A tracked firefighting robot needs two strong points on its nose, for a recovery shackle or a push bar, and this part is one of them. It sits on a flat, vertical nose of 6 mm welded aluminium sheet, topped by a 10 mm aluminium shelf whose front edge is flush with the nose. Measured from the nose face and the shelf's top, the 11 mm pin of the shackle lies 16 mm ahead and 37 mm down, crosswise to the robot. Nothing may reach more than 46 mm ahead of the nose, where the tracks end. Dragging the loaded robot puts up to 5 kN on each point, as much as 30° to the side. It lives in mud and spray, and 60 are needed a year.

The nose is welded aluminium, so a plate of 5052 can be welded straight to it and coated with the hull. It is laser cut from 15 mm plate, with no bend.

The side pull governs. At 30° it is 2.5 kN. The crosswise pin keeps the shackle from swinging sideways, so the pull acts at its bow, about 37 mm beyond the pin and 53 mm from the nose, and bends the root with up to 133 N m. A root 100 mm high and only 10 mm thick, like the shelf, has a section modulus of 1667 mm³, which gives 80 MPa if the weld carries the full section. Welded 5052 can yield at 65 MPa, so the plate is 15 mm thick, which brings the stress down to 35 MPa and still enters the shackle's 17 mm jaw. The same moment also bends the 6 mm nose sheet behind the weld. Shared by both sides of the plate over 100 mm, it gives 111 MPa there, which a thicker plate does not change. So the hull must also get a 15 mm gusset inside the nose, in line with each plate, 90 mm high at the sheet and 90 mm long under the shelf, welded to both. It takes the moment at 39 MPa. It is asked of the hull's designer, and until it is in, the points must not take this side pull. The height also lets the weld run over both the shelf's edge and the sheet below it.

The eye is 12 mm, an easy fit for the pin. About 12 mm of metal remains between it and the sloping front edge. The plate stands out 38 mm at the top and narrows to 14 mm at the foot, where there is little load. The front corners are rounded, so that they do not catch hoses or gloves.

CAD program (build123d, mm):

```python
"""Nose lug in side view: x runs forward and y up from the robot's origin on the ground, z across the robot.
The nose face is at x = NOSE_Y, the shelf's top at y = WING_Z."""

from build123d import *

NOSE_Y = 1555
SHELF_Z = 490
DECK_T = 10
WING_Z = SHELF_Z + DECK_T
NOSE_EYE = (1571, 463)
LUG_T = 15  # for the side pull at the shackle's bow; its jaw is 17 wide


def outline(corners):
    """A polygon; a third number rounds that corner."""
    with BuildSketch() as sketch:
        with BuildLine():
            Polyline(*[c[:2] for c in corners], close=True)
        make_face()
        for x, y, radius in (c for c in corners if len(c) == 3):
            fillet(sketch.vertices().sort_by_distance((x, y, 0))[0], radius)
    face = sketch.face()
    return face if face.normal_at().Z > 0 else -face


def holes(places, diameter):
    with Locations(*places):
        Hole(diameter / 2)


with BuildPart() as lug:  # an eye for a shackle or the push bar
    extrude(outline([(NOSE_Y, 400), (NOSE_Y + 14, 400, 5), (NOSE_Y + 38, 470, 30), (NOSE_Y + 38, WING_Z, 5), (NOSE_Y, WING_Z)]), LUG_T)
    holes([NOSE_EYE], 12)

result = lug.part
```
